- Leads a boiling tank's overflow down to the drain. It must never be the thing that blocks or leaks.
- It joins two steel pipe stubs, 21.3 mm outside, on one vertical axis. Measured down from the face of the upper fitting: the upper stub ends at 25.5 mm, the lower one begins at 52.5 mm, and the lower fitting's face is at 78 mm.
- The stubs are fixed to welded and screwed pipework, so their positions vary a little from unit to unit.
- Worm-drive clamps for 20 to 32 mm, with a 9 mm band, are available.
- Water and steam at up to 100 °C and 15 mbar; flow about 2 litres a minute.
- 600 a year.

The stubs don't line up exactly, so a flexible joint is better than pipe. EPDM rubber stands boiling water and steam at this pressure, and 3/4 in reinforced hose is a stock size that stretches over a 21.3 mm stub and grips it. On the stub it measures 28 mm outside with a 3.5 mm wall, within the clamps' range.

The piece is 67 mm long. It covers 25 mm of the upper stub, bridges the 27 mm gap and covers 15 mm of the lower one. That lower overlap holds the whole 9 mm band with a little hose beyond it. About 10 mm stays free above the lower fitting, so neither the cut length nor the stubs' spacing needs care.

It is cut from the coil with square ends. It runs straight down, so no water stays in it.

The part in FreeCAD (millimetres):

```python
"""Overflow hose. z runs down from its upper end, which sits 0.5 mm below the upper fitting's face."""

import FreeCAD as App
import Part
from FreeCAD import Vector

HOSE_D = 28
HOSE_WALL = 3.5
OVERFLOW_HOSE_L = 67

length = OVERFLOW_HOSE_L

outer = Part.makeCylinder(HOSE_D / 2, length)
bore = Part.makeCylinder(HOSE_D / 2 - HOSE_WALL, length)
result = outer.cut(bore)

Part.show(result)
```
